Sliding carriage under the heated bed of a 3D printer. Datum: its middle; x right, y back.

- Runs on four ball blocks centred at x ±72, y ±95. Each has M5 threads, 32 mm apart in x and 36 mm in y.
- Carries the bed on four M4 levelling screws at x ±162, y ±162, each with a 12 mm spring on top and a hand wheel below.
- Load at a corner: 17 N usually, 40 N with a 3 kg print right over it.
- Belt clamp underneath: two M3 screws at x −10, y ±16.
- Cable guide on top: two M3 screws from above at x 190, y −70 and −50.
- End stops near the centre line meet it at y −123 and y +133.
- It is accelerated at 3 m/s², so weight counts. Hands and cables pass its edges.
- One a year.

Every interface lies in one plane, so a flat plate does the job: 4 mm aluminium 6061-T6, laser-cut, with the small holes drilled afterwards.

The middle covers the four blocks' mounting faces, and an arm runs out to each levelling screw. An arm is about 36 mm wide where it leaves the middle, with the screw up to 70 mm further out. At 40 N the stress is 40 × 70 / (36 × 4² / 6) = 29 MPa, far below yield. Stiffness matters more: taken from the block's corner, 80 mm away, 40 N bends the arm about 0.5 mm, while a print's even share of 7 N bends it 0.1 mm.

Four windows between the blocks save about 170 g. The front and rear edges are the stop faces, and the arms pass to either side of the stops. A tab on the right takes the cable guide in two tapped M3 holes, so no nuts are needed below.

The outline and windows are chamfered 0.4 mm on both faces for hands and cables.

The part in build123d (millimetres):

```python
"""Bed carriage."""

from functools import cache
from build123d import *

CLEAR = {2: 2.4, 3: 3.4, 4: 4.5, 5: 5.5, 6: 6.6, 8: 9, 10: 10.6}  # clearance holes
HGH20 = (44, 30, 50, 36, 32, 5, 6)
Y_RAIL_X = 72
Y_BLOCK_Y = 95
Y_TRAVEL = 400
Y_STOP = 328
PLATE_T = 4
PLATE_CHAMFER = 0.4  # on both faces of bed plate and carriage, where hands and cables pass
CARRIAGE_END = Y_STOP - Y_TRAVEL / 2
Y_AHEAD = 5  # the bed's travel lies this far ahead of the middle, so that the nozzle stops short of the glass clip
LEVEL_AT = 162
ANCHOR_HOLES = [(-10, -16), (-10, 16)]
TROUGH_HOLES = [(190, -70), (190, -50)]
ADD = Mode.ADD
CUT = Mode.SUBTRACT


def about(size, middle=0):
    return middle - size / 2, middle + size / 2


def corners(a, b, middle=(0, 0)):
    return [(u, v) for u in about(a, middle[0]) for v in about(b, middle[1])]


def across(axis, span):
    """The sketch plane for a feature that runs along an axis between two limits; its coordinates are the other two, in x, y, z order."""
    return {"x": Plane.YZ.offset(min(span)), "y": Plane.XZ.offset(-max(span)), "z": Plane.XY.offset(min(span))}[axis]


def pad(axis, outline, span, mode=ADD, r=0):
    """An outline, with corners rounded by r, extruded along an axis."""
    plane = across(axis, span)
    with BuildSketch(plane) as sketch:
        Polygon(*outline, align=None)
        if r:
            fillet(sketch.vertices(), r)
    extrude(sketch.sketch, abs(span[1] - span[0]), dir=plane.z_dir, mode=mode)


def block(x, y, z, mode=ADD, r=0, axis="z"):
    """A box between limits, with the edges along one axis rounded by r."""
    u, v, span = {"x": (y, z, x), "y": (x, z, y), "z": (x, y, z)}[axis]
    pad(axis, [(u[0], v[0]), (u[1], v[0]), (u[1], v[1]), (u[0], v[1])], span, mode, r)


def rounds(axis, centres, d, span, mode=ADD):
    plane = across(axis, span)
    with BuildSketch(plane) as sketch:
        with Locations(*centres):
            Circle(d / 2)
    extrude(sketch.sketch, abs(span[1] - span[0]), dir=plane.z_dir, mode=mode)


def holes(axis, centres, d, span):
    rounds(axis, centres, d, span, CUT)


Y_BLOCKS = corners(2 * Y_RAIL_X, 2 * Y_BLOCK_Y)
CARRIAGE_HOLES = [hole for at in Y_BLOCKS for hole in corners(HGH20[4], HGH20[3], at)]
LEVELS = corners(2 * LEVEL_AT, 2 * LEVEL_AT)


@cache
def make_bed_carriage():
    # Its front and rear edges are the Y stops
    waist, tab, tab_y = 102, TROUGH_HOLES[0][0] + 10, (TROUGH_HOLES[0][1] - 10, TROUGH_HOLES[1][1] + 10)
    arm = [(waist, 70), (LEVEL_AT + 18, LEVEL_AT - 4), (LEVEL_AT - 2, LEVEL_AT + 17)]
    rear, front = [arm + [(waist + 4 + more, CARRIAGE_END + more)] for more in (Y_AHEAD, -Y_AHEAD)]
    right = [(x, -y) for x, y in front[::-1]] + rear
    with BuildPart() as p:
        pad("z", right + [(-x, y) for x, y in right[::-1]], (0, PLATE_T), r=8)
        block((0, tab), tab_y, (0, PLATE_T), r=4)
        for s in (1, -1):
            block(about(76), (s * 36, s * 106), (0, PLATE_T), CUT, r=8)
            block((s * 30, s * 82), about(52), (0, PLATE_T), CUT, r=8)
        chamfer(p.faces().filter_by(Axis.Z).edges(), PLATE_CHAMFER)
        holes("z", CARRIAGE_HOLES, CLEAR[5], (0, PLATE_T))
        holes("z", LEVELS, CLEAR[4], (0, PLATE_T))
        holes("z", ANCHOR_HOLES, CLEAR[3], (0, PLATE_T))
        holes("z", TROUGH_HOLES, 3, (0, PLATE_T))  # M3
    return p.part


result = make_bed_carriage()
```
